The flat case of a high-vacuum gate valve has two 4 mm steel walls, 145 mm wide, running from 68 mm beyond the port axis to a mouth 195 mm on the other side; this part closes the sides and far end between them, leaving a cavity 136 mm wide and 29 mm high that ends 63.5 mm beyond the axis and meets a flange with a 136 × 29 mm window at the mouth. Carriage wheels roll along both sides, touching them as far as 51.6 mm beyond the axis, and two stop bars, 33 mm either side of the centre line, press on the end with about 210 N each. The cavity's height sets the squeeze of a 2.96 mm seal cord, the outside is at 1 bar, the case is baked at 150 °C, and 300 are needed a year.

One strip round three sides leaves no corner seams to leak, so I bend a U from 304 flat bar. It is brazed between the walls.

The bar is 3 mm thick. Air on the 29 mm span gives only 0.1 × 29² / (2 × 3²) ≈ 5 MPa. A stop bar's 210 N, if 30 mm of strip shares it, gives 210 × 29 / 4 / 45 ≈ 34 MPa. The thickness also leaves a 1.5 mm ledge inside the walls' edges, where stitch welds can hold the stack for brazing.

The inside corners have a 4 mm radius. The straight track therefore runs to 59.5 mm beyond the port axis, about 8 mm past the wheels' last contact.

The height matters most: 0.1 mm of error changes the seal's squeeze by 0.1 / 2.96, or over 3%. I bend the bar 1 mm too high and grind it to 29 mm.

The model, in CadQuery:

```python
"""Case rim."""

import cadquery as cq

CASE_W, CASE_T, CASE_END, CASE_MOUTH = 145, 37, -68, 195
WALL_T, RIM_T, RIM_R, LEDGE = 4, 3, 4, 1.5
INNER_W, INNER_T, INNER_END = CASE_W - 2 * (LEDGE + RIM_T), CASE_T - 2 * WALL_T, CASE_END + LEDGE + RIM_T


def block(grow):
    """A block up to the case mouth, rounded at its closed end."""
    end, side, radius = INNER_END - grow, INNER_W / 2 + grow, RIM_R + grow
    return (
        cq.Workplane("XY", origin=(end, -side, 0))
        .box(CASE_MOUTH - end, 2 * side, INNER_T, centered=False)
        .edges("|Z and <X")
        .fillet(radius)
    )


rim = block(RIM_T).cut(block(0))

result = rim
```
